The front of a serving robot's head needs a removable cover over three cameras, with the emergency stop mounted in it. From the robot's axis and the floor, y forward, it is held by M4 screws with 7 × 3 mm shoulders on pads at (±78, 144) and (±173, 26), z = 767; it meets a tray ring at radius 201, z = 779, and a rear shell and ceiling at y = 0, where the shell's 1.5 mm tongue runs behind it.

Bonded into it are two curved panes, 116 × 21 × 1.5 mm, centred 57 degrees either side of front at z = 752, and a flat one, 76 × 32 × 1.5 mm, underneath at y = 174. The 16 mm stop switch, keyed by a flat, sits at y = 200, z = 758 and is struck by hand; the cover must come off forward for service, and 3,000 are needed each year.

It has to come off forward, so I let the mould open that way too: a 3 mm PC-ABS shell, with a slide for each of the three windows, because those openings face sideways or down.

Four tabs reach inward to the pads. They are about 2.9 mm thick at the screw, under a 3 mm shoulder, so tightening doesn't squeeze the plastic. Their 7.8 mm holes leave 0.4 mm all round the shoulder for tolerance and expansion. These holes lie across the pull and are drilled afterwards.

Each pane sits in a rebate 1.6 mm deep with a 2.75 mm ledge for the adhesive, which puts it nearly flush. The front of the flat pane is the exception: beyond radius 178.5 the head's underside steps up 1 mm, so there the rebate is only 0.6 mm deep and the pane stands about 1 mm proud. That edge would catch a cleaning cloth, so the wall round the front of the pane must drop 1 mm, inside and out, as far as y = 194 and x = ±42; the rebate is then 1.6 mm deep all round. The stop switch stands in a shallow dish with flared sides, so fingers can get round its head to twist it free. The hole has a flat that stops the switch from turning. Along the rear edge the outer wall is thinned to take the neighbouring shell's tongue.

The part in CadQuery (millimetres):

```python
"""Camera cover."""

import math
import cadquery as cq

WALL = 3  # large shells
GAP = 0.25  # each cover stands this far back from a seam
SEAM_GROOVE = (0.8, 0.5)  # width and depth of a seam that is moulded into one cover
LAP = 4
LAP_T = 1.5
FAR = 300  # beyond the body's radius
BODY = [(205, -40), (209, 100), (210, 190), (210, 250), (206.5, 320), (200, 385), (195, 440), (193, 520), (192.5, 590), (194, 636), (200, 669), (208.5, 701), (213.5, 735), (210.5, 757), (201, 779), (188, 800)]
BELT_Z = 273
HEAD_Z = BODY[-2][1]  # seam under the tray ring
PILLAR_Y = -58  # front edge of the pillars
LIP_Z, LIP_SLOPE = 379, 17.5  # the lip's height at the side seam, and its fall to the front
CEILING_Z, CEILING_SLOPE = 723.5, 1.3
MOUTH_R = (75, 85)  # lower and upper corner of the tub's opening
ROLL_OUT, ROLL_IN = 10, 7  # radii of its rolled edges
WELL_R, WELL_FLAT, WELL_CORNER, WELL_DRAFT = 162.5, 158, 60, 0.6
WELL_Z = BELT_Z + WALL
WINDOW_Z = 559
EYE_ANGLE, EYE_R, EYE_Z, EYE_W, EYE_H = 57, 205, 752, 116, 21  # camera windows, either side of the front; EYE_R reaches their chord
NOSE_X = 80  # the seams on either side of the head's nose
BROW_Y, BROW_W, BROW_H, BROW_R = 174, 76, 32, 8  # window of the floor camera, under the head
STOP_Y, STOP_Z, STOP_DISH, STOP_FLARE = 200, 758, (40, 28), (55, 40)  # its seat; the floor of the dish and the slope of the sides
PANE, LEDGE = 1.5, 2.5  # the windows' thickness and the ledge they are bonded to
MIDDLE_Z = 766
UPRIGHT_R = 179
PANEL_HOLE = 16
PANEL_FLAT = 15
TAB_DRAFT, TAB_PAD = 0.55, 1  # the shells' tabs, and the pads they lie on in the middle frame
TAB_HOLE = 7.8


def slope(degrees):
    return math.tan(math.radians(degrees))


def polar(radius, degrees):
    """A place in plan: the angle runs from the front toward the right."""
    return radius * math.sin(math.radians(degrees)), radius * math.cos(math.radians(degrees))


def both(*places):
    """Places on the right, and their twins on the left."""
    return [(side * x, y) for side in (-1, 1) for x, y in places]


HEAD_FRONT = both((78, 144), (173, 26))


def block(x=(-FAR, FAR), y=(-FAR, FAR), z=(-FAR, 4 * FAR)):
    """A box between two values on each axis."""
    return cq.Workplane(origin=(x[0], y[0], z[0])).box(x[1] - x[0], y[1] - y[0], z[1] - z[0], centered=False)


def along(*shapes):
    """A test for edges whose middle lies on all of these shapes."""
    def test(edge):
        middle = cq.Vertex.makeVertex(*edge.positionAt(0.5).toTuple())
        return all(middle.distance(shape.val()) < 0.01 for shape in shapes)
    return test


def barrel(inset=0):
    """The body's figure of revolution."""
    line = cq.Edge.makeSpline([cq.Vector(x, z, 0) for x, z in BODY])
    side = []
    for k in range(41):
        p, t = line.positionAt(k / 40), line.tangentAt(k / 40)
        side.append((p.x - t.y * inset, p.y + t.x * inset))
    return (
        cq.Workplane("XZ")
        .spline(side)
        .lineTo(0, side[-1][1])
        .lineTo(0, side[0][1])
        .close()
        .revolve(360, (0, 0, 0), (0, 1, 0))
    )


def lip_z(y, inset=0):
    return LIP_Z - y * slope(LIP_SLOPE) - inset / math.cos(math.radians(LIP_SLOPE))


def ceiling(inset=0, y=0):
    """The underside of the head within the pillars; it hangs a little below the rolled edge."""
    return cq.Plane((0, y, CEILING_Z - 1 + inset + y * slope(CEILING_SLOPE)), (1, 0, 0), (0, -slope(CEILING_SLOPE), 1))


def mouth(inset=0):
    """The opening for the tub, as seen from the side."""
    y = PILLAR_Y - inset
    lower = [(v, lip_z(v, inset)) for v in (FAR, y)]
    upper = [(v, CEILING_Z + inset + v * slope(CEILING_SLOPE)) for v in (y, FAR)]
    return (
        cq.Workplane("YZ", origin=(-FAR, 0, 0))
        .polyline(lower + upper)
        .close()
        .extrude(2 * FAR)
        .edges(cq.selectors.NearestToPointSelector((0, *lower[1])))
        .fillet(MOUTH_R[0] + inset)
        .edges(cq.selectors.NearestToPointSelector((0, *upper[0])))
        .fillet(MOUTH_R[1] + inset)
    )


def flatted(radius, flat, corner, z):
    """A circle with a flat toward the front: the plan of the tub and of its well."""
    angle = math.degrees(math.acos((flat - corner) / (radius - corner)))
    cx, cy = polar(radius - corner, angle)  # centre of the rounded corner
    mx, my = polar(corner, angle / 2)
    ex, ey = polar(radius, angle)
    return (
        cq.Workplane(origin=(0, 0, z))
        .moveTo(-cx, flat)
        .lineTo(cx, flat)
        .threePointArc((cx + mx, cy + my), (ex, ey))
        .threePointArc((0, -radius), (-ex, ey))
        .threePointArc((-cx - mx, cy + my), (-cx, flat))
        .close()
        .val()
    )


def well(inset=0):
    plans = []
    for z in (WELL_Z - inset, HEAD_Z + 40):
        out = inset + (z - WELL_Z) * slope(WELL_DRAFT)
        plans.append(flatted(WELL_R + out, WELL_FLAT + out, WELL_CORNER + out, z))
    return cq.Workplane(obj=cq.Solid.makeLoft(plans, True))


def torso(inset=0):
    """The white body: two pillars, the lip and the head, with rolled edges."""
    opening, tub = mouth(inset), well(inset)
    body = barrel(inset).cut(opening)
    body = body.edges().filter(lambda e: e.geomType() != "LINE").filter(along(opening)).fillet(ROLL_OUT - inset)
    body = body.cut(tub)
    body = body.edges().filter(along(opening, tub)).fillet(ROLL_IN - inset)
    return body.union(cq.Workplane(ceiling(inset)).circle(WELL_R + 16 - inset).extrude(70))


def eye(grow=0):
    """The right camera window's outline; it runs out sideways, with draft."""
    out = cq.Vector(*polar(1, EYE_ANGLE), 0)
    outlines = []
    for run in (-25, 110):
        wider = 2 * (grow + run * slope(1))
        plane = cq.Plane(out * EYE_R + cq.Vector(run, 0, EYE_Z), cq.Vector(-out.y, out.x, 0), out)
        outlines.append(cq.Workplane(plane).slot2D(EYE_W + wider, EYE_H + wider).val())
    return cq.Workplane(obj=cq.Solid.makeLoft(outlines, True))


def eye_opening():
    """The right camera window's rebate and the hole within it."""
    return eye(GAP).cut(barrel(PANE + 0.1)).union(eye(-LEDGE))


def brow_outline(grow):
    return cq.Sketch().rect(BROW_W + 2 * grow, BROW_H + 2 * grow).vertices().fillet(BROW_R + grow)


def brow_cut(depth, grow):
    """A cut from that far above the underside of the head downward, with draft."""
    wide = brow_outline(grow + 40 * slope(2)).moved(cq.Location((0, 0, -40)))
    return cq.Workplane(ceiling(depth, BROW_Y)).placeSketch(brow_outline(grow), wide).loft()


def brow_opening():
    """The rebate of the floor camera's window and the hole within it."""
    return brow_cut(PANE + 0.1, GAP).union(brow_cut(WALL + 1.5, -LEDGE))


def stop_dish(inset=0):
    """The dish from which the stop button stands out."""
    outlines = []
    for run in (-inset, 30):
        width, height = [size + 2 * (run * slope(flare) + inset / math.cos(math.radians(flare))) for size, flare in zip(STOP_DISH, STOP_FLARE)]
        outlines.append(cq.Workplane("XZ", origin=(0, STOP_Y + run, STOP_Z)).slot2D(width, height).val())
    return cq.Workplane(obj=cq.Solid.makeLoft(outlines, True))


def nose_seam(x):
    width, depth = SEAM_GROOVE
    return block((x - width / 2, x + width / 2), (0, FAR), (CEILING_Z, HEAD_Z + 1)).cut(barrel(depth))


def tab(left=-10, right=10, reach=96):
    """A tab that points along +y, for a screw at the origin; it thickens and widens back to its wall."""
    nose, rise = 8, slope(TAB_DRAFT)
    return (
        cq.Workplane("XZ", origin=((left + right) / 2, nose, WALL / 2 + 0.02))
        .rect(right - left, WALL - 0.1 - 2 * nose * rise)
        .workplane(offset=nose + reach)
        .rect(right - left + 4, WALL - 0.1 + 2 * reach * rise)
        .loft()
    )


def tabs(places, z):
    """Tabs that point toward -y; at the side of the body a tab is a shelf along the wall."""
    spans = [(-10, 10) if abs(x) < 150 else (-8, 50) if x < 0 else (-50, 8) for x, _ in places]
    return [tab(*span).rotate((0, 0, 0), (0, 0, 1), 180).translate((x, y, z)) for (x, y), span in zip(places, spans)]


def lap_rebate():
    """What the front shells give up of their outer walls to the rear shell's tongue."""
    return (
        barrel(LAP_T)
        .intersect(block(y=(-1, LAP + GAP)))
        .cut(block(x=(-UPRIGHT_R, UPRIGHT_R)))
        .cut(mouth(ROLL_OUT - GAP))
    )


def panel_hole():
    """The hole for the stop button, with the flat that keeps it from turning."""
    return (
        cq.Workplane("XZ", origin=(0, STOP_Y + 1, STOP_Z))
        .circle(PANEL_HOLE / 2 + 0.1)
        .extrude(WALL + 2)
        .cut(block(x=(PANEL_FLAT - PANEL_HOLE / 2 + 0.1, FAR)))
    )


HEAD_TAB_Z = MIDDLE_Z + TAB_PAD


def camera_cover_moulding():
    room = torso(WALL)
    for solid in (*tabs(HEAD_FRONT, HEAD_TAB_Z), stop_dish(WALL)):
        room = room.cut(solid)
    window = eye_opening()
    cover = torso().intersect(block(y=(GAP, FAR), z=(WINDOW_Z, HEAD_Z - GAP))).cut(room)
    cover = cover.cut(window).cut(window.mirror("YZ"))
    cover = cover.cut(brow_opening()).cut(stop_dish())
    cover = cover.cut(nose_seam(-NOSE_X)).cut(nose_seam(NOSE_X)).cut(lap_rebate())
    return cover.cut(panel_hole())


def make_camera_cover():
    holes = (
        cq.Workplane(origin=(0, 0, HEAD_TAB_Z + WALL + 0.2))
        .pushPoints(HEAD_FRONT)
        .circle(TAB_HOLE / 2)
        .extrude(-(WALL + 0.5))
    )
    return camera_cover_moulding().cut(holes)


result = make_camera_cover()
```
